At the tail of a servo motor, a cover must protect the resolver to IP64 and carry the signal socket. Measured from its joint face, it fits over a 97.9 mm spigot 6 mm long with an O-ring made for a 98 mm bore, and clears a shaft tail that turns out to 34.5 mm and fixed resolver parts within 76 mm diameter out to 32 mm; the socket looks outward at 20 mm, its 25 mm square flange 56 mm from the axis, with a 19.8 mm body and M2.5 screws on a 19.8 mm square. M4 screws hold the cover on a 114 mm circle, the first 25° anticlockwise from the socket, seen from the rear, and the rest at 90° steps, and the yearly need is 3,000.

The cover carries little load but needs a sealed seat and a flat place for the socket. A die-cast A380 cup does both, with about 3 mm of wall and draft for the die.

It is 40 mm long with a 3 mm end wall, so its inside ends at 37 mm, 2.5 mm beyond the turning shaft tail. The mouth is turned to 98 mm for 7 mm, enough for the whole spigot, with a 0.5 mm lead-in that eases it over the O-ring.

The socket gets a cast pad, milled flat 56 mm from the axis and bored 20 mm. Its four M2.5 threads are blind, so water can't follow them inside. Four lugs 7 mm thick put the M4 screws outside the O-ring. The cover has no fine fit to protect, so it can be tumbled to break its edges before painting. The joint face and the mouth are masked from the paint: the bare face earths the cover to the motor, and the spigot leaves only 0.05 mm a side in the mouth.

The model, in CadQuery:

```python
"""Rear cover."""

import math
import cadquery as cq

STOCK = 0.4  # on cast faces that are machined
DRAFT = 1.5
LONG_DRAFT = 1
CAST_R = 1
LEAD_IN = 0.5
SPIGOT_L = 6
PITCH = {2.5: 0.45, 3: 0.5, 4: 0.7, 6: 1}
CLEARANCE = {2.5: 2.9, 3: 3.4, 4: 4.5}
TAP_DRILL = {2.5: 2.05, 3: 2.5, 4: 3.3, 6: 5}
SCREW = 4  # M4 holds the cover
SMALL_SCREW = 2.5
FRAME = 112
PAD_Z = 19.5
RESOLVER_Y = 220
COVER_Y = RESOLVER_Y
COVER_D, COVER_BORE, COVER_L, COVER_WALL = 104, 98, 40, 3
LUG_CIRCLE = 114
LUG_D = 9
LUG_T = 7
COVER_LUG_ANGLE = 45
SOCKET_TURN = 20  # degrees from midway between two lugs to the socket
SOCKET_Y, SOCKET_Z, SOCKET_PAD_W, SOCKET_HOLE = 240, 56, 29, 20
SOCKET_HOLES = 19.8
SOCKET_THREAD = 5.8


def lean(height, angle=DRAFT):
    return height * math.tan(math.radians(angle))


FIRST_LUG = COVER_LUG_ANGLE - SOCKET_TURN


def turned(*points):
    """Radius and z, revolved about z."""
    return cq.Workplane("XZ").polyline(points).close().revolve(360, (0, 0, 0), (0, 1, 0))


def blind_thread(d, length):
    """A tapped hole from z = 0 down, drilled two pitches further with a 140 degree point."""
    drill, depth = TAP_DRILL[d] / 2, length + 2 * PITCH[d]
    return turned((0, 1), (d / 2, 1), (d / 2, -length), (drill, -length), (drill, -depth), (0, -depth - lean(drill, 20)))


def mouth_cut():
    """What the lathe takes off a cup: its joint face on z = 0, and the seat for a spigot."""
    bore, depth = COVER_BORE / 2, SPIGOT_L + 1
    return turned((0, -1), (FRAME, -1), (FRAME, 0), (bore + LEAD_IN, 0), (bore, LEAD_IN), (bore, depth), (bore - 1, depth + 1), (0, depth + 1))


def rear_cover_casting():
    outer, inner, roof = COVER_D / 2, COVER_BORE / 2 - STOCK, COVER_L - COVER_WALL
    cup = turned((0, -STOCK), (outer, -STOCK), (outer - lean(COVER_L, LONG_DRAFT), COVER_L), (0, COVER_L)).edges(">Z").fillet(5)
    lugs = (
        cq.Workplane("XY", origin=(0, 0, -STOCK))
        .polarArray(LUG_CIRCLE / 2 - LUG_D / 2, FIRST_LUG, 360, 4)
        .slot2D(2 * LUG_D + 1, LUG_D + 1)
        .extrude(LUG_T + STOCK, taper=DRAFT)
    )
    # pad for the signal socket
    pad_outline = cq.Sketch().rect(SOCKET_PAD_W + 1, SOCKET_Z + 1 - PAD_Z).vertices().fillet(CAST_R)
    socket_pad = (
        cq.Workplane("XY", origin=(0, (PAD_Z + SOCKET_Z + 1) / 2, -STOCK))
        .placeSketch(pad_outline)
        .extrude(SOCKET_Y - COVER_Y + SOCKET_PAD_W / 2 + STOCK, taper=LONG_DRAFT)
    )
    cavity = turned((0, -STOCK), (inner, -STOCK), (inner - lean(roof, DRAFT), roof), (0, roof)).edges(">Z").fillet(2)
    return cup.union(lugs).union(socket_pad).cut(cavity)


cover_holes = (
    cq.Workplane("XY")
    .polarArray(LUG_CIRCLE / 2, FIRST_LUG, 360, 4)
    .circle(CLEARANCE[SCREW] / 2)
    .extrude(LUG_T)
)

pad = cq.Plane(origin=(0, SOCKET_Z, SOCKET_Y - COVER_Y), xDir=(-1, 0, 0), normal=(0, 1, 0))
pad_facing = cq.Workplane(pad).rect(FRAME, FRAME).extrude(2)
socket_hole = cq.Workplane(pad).circle(SOCKET_HOLE / 2).extrude(-SOCKET_HOLE / 2)
thread = blind_thread(SMALL_SCREW, SOCKET_THREAD).val()
socket_threads = (
    cq.Workplane(pad)
    .rarray(SOCKET_HOLES, SOCKET_HOLES, 2, 2)
    .eachpoint(lambda loc: thread.moved(loc), True)
)

result = (
    rear_cover_casting()
    .cut(mouth_cut())
    .cut(cover_holes)
    .cut(pad_facing)
    .cut(socket_hole)
    .cut(socket_threads)
)
```
